In the electrode drive of a spot welding gun, one lock nut has to clamp the inner rings of two angular contact bearings, and it is too small to reach them. The rear ring has a 25 mm bore and a face that runs out to 33.6 mm. The hollow rotor inside it ends 0.5 mm short of that face, and a 15 mm journal with an M15 x 1 thread comes out through the rotor to carry the nut, which is 25 mm in diameter and 5 mm thick. Design the piece between nut and ring; it has 12 mm of length up to a seal, nut included, inside a 45 mm bore. It turns at 3,000 rpm in clean grease and, when the drive pulls stuck tips apart, bears up to 5.5 kN besides the nut's preload. We need 200 a year.

The nut presses close to the journal and the ring starts only at 25 mm, so this washer works as a small bent plate. Neither of its edges is held, so it dishes, and the stress runs round the ring and is highest at the bore. With a lever of about 4 mm, 5.5 kN puts 5,500 × 4 / 2π = 3,500 N mm on the ring's section. At 4 mm thick, between radii of 7.6 and 16.5 mm, that is 6 × 3,500 / (4² × 7.6 × ln(16.5 / 7.6)) = 223 MPa. Quenched and tempered C45, which yields at 430 MPa, leaves room for 5 kN of preload, and the nut must not be set higher; normalised C45, at 305 MPa, would leave only 2 kN. Washer and nut together take 9 of the 12 mm.

The outside is 33 mm, so it covers nearly the whole face of the inner ring and stays clear of the balls and outer ring. The bore is 15.2 mm and passes over the journal's thread. Because the rotor ends 0.5 mm short, the flat front face touches only the bearing.

It is turned from quenched and tempered bar, with both faces parallel so that the nut doesn't tilt the ring. The outer edges have 0.5 mm chamfers, and the surface is blackened.

The model, in build123d:

```python
"""Clamp washer."""

import math
from build123d import *

THREADS = {  # major diameter, pitch, tap drill
    "M3": (3, 0.5, 2.5), "M4": (4, 0.7, 3.3), "M5": (5, 0.8, 4.2), "M6": (6, 1, 5), "M8": (8, 1.25, 6.8), "M10": (10, 1.5, 8.5), "M12": (12, 1.75, 10.2),
    "M8x1": (8, 1, 7), "M12x1": (12, 1, 11), "M12x1.5": (12, 1.5, 10.5), "M16x1.5": (16, 1.5, 14.5), "M20x1.5": (20, 1.5, 18.5), "M22x1.5": (22, 1.5, 20.5),
    "G1/8": (9.728, 0.907, 8.8), "G1/4": (13.157, 1.337, 11.8)}  # ISO 228 pipe threads
LEAD_IN = 0.5


def outline(corners):
    """A face from corners (u, v), (u, v, radius) or (u, v, -chamfer)."""
    spots, runs = [Vector(c[0], c[1]) for c in corners], []
    for k, (corner, spot) in enumerate(zip(corners, spots)):
        size = corner[2] if len(corner) > 2 else 0
        back, on = (spots[k - 1] - spot).normalized(), (spots[(k + 1) % len(spots)] - spot).normalized()
        half = math.radians(back.get_angle(on)) / 2
        leg = size / math.tan(half) if size > 0 else -size
        crown = spot + (back + on).normalized() * (size / math.sin(half) - size) if size > 0 else None
        runs.append((spot + back * leg, crown, spot + on * leg))
    edges = []
    for (start, crown, end), (following, _, _) in zip(runs, runs[1:] + runs[:1]):
        if crown is not None:
            edges.append(Edge.make_three_point_arc(start, crown, end))
        elif (end - start).length > 1e-6:
            edges.append(Edge.make_line(start, end))
        if (following - end).length > 1e-6:
            edges.append(Edge.make_line(end, following))
    face = Face(Wire(edges))
    return face if face.normal_at().Z > 0 else -face


def half_section(outside, inside=()):
    """The face that a turned piece is revolved from. Both lists are (diameter, z) or (diameter, z, -chamfer), front to rear."""
    inside = list(inside) or [(0, outside[0][1]), (0, outside[-1][1])]
    return outline([(p[0] / 2, *p[1:]) for p in [*outside, *inside[::-1]]])


def plain(d, length, chamfer=0):
    return [(d, 0, -chamfer), (d, length, -chamfer)]


def bore_holes(*sets):
    """Cuts holes into the piece that is being built."""
    for holes in sets:
        mouth = THREADS[holes.thread][0] if holes.thread else holes.d
        if holes.counterbore:
            wall = [(holes.counterbore[0], 0), holes.counterbore, (mouth, holes.counterbore[1])]
        elif holes.countersink:
            wall = [(holes.countersink, 0), (mouth, (holes.countersink - mouth) / 2)]
        else:
            wall = [(mouth, 0)]
        if holes.thread and holes.tapped < holes.depth:
            wall += [(mouth, holes.tapped), (holes.d, holes.tapped)]
        wall.append((wall[-1][0], holes.depth))
        point = 0 if holes.through or holes.flat else holes.d / 2 / math.tan(math.radians(holes.point / 2))
        tool = Solid.revolve(Plane.XZ * half_section(wall, [(0, 0), (0, holes.depth + point)]), 360, Axis.Z)
        add([Plane(at, z_dir=holes.way).location * tool for at in holes.at], mode=Mode.SUBTRACT)


def turned(outside, inside=(), *holes):
    with BuildPart() as piece:
        with BuildSketch(Plane.XZ):
            add(half_section(outside, inside))
        revolve(axis=Axis.Z)
        bore_holes(*holes)
    return piece.part


INNER_RING_STOP_D = 33
JOURNAL_D = 15
CLAMP_WASHER_T = 4
CLAMP_WASHER_OUTSIDE, CLAMP_WASHER_INSIDE = plain(INNER_RING_STOP_D, CLAMP_WASHER_T, LEAD_IN), plain(JOURNAL_D + 0.2, CLAMP_WASHER_T)

result = turned(CLAMP_WASHER_OUTSIDE, CLAMP_WASHER_INSIDE)
```
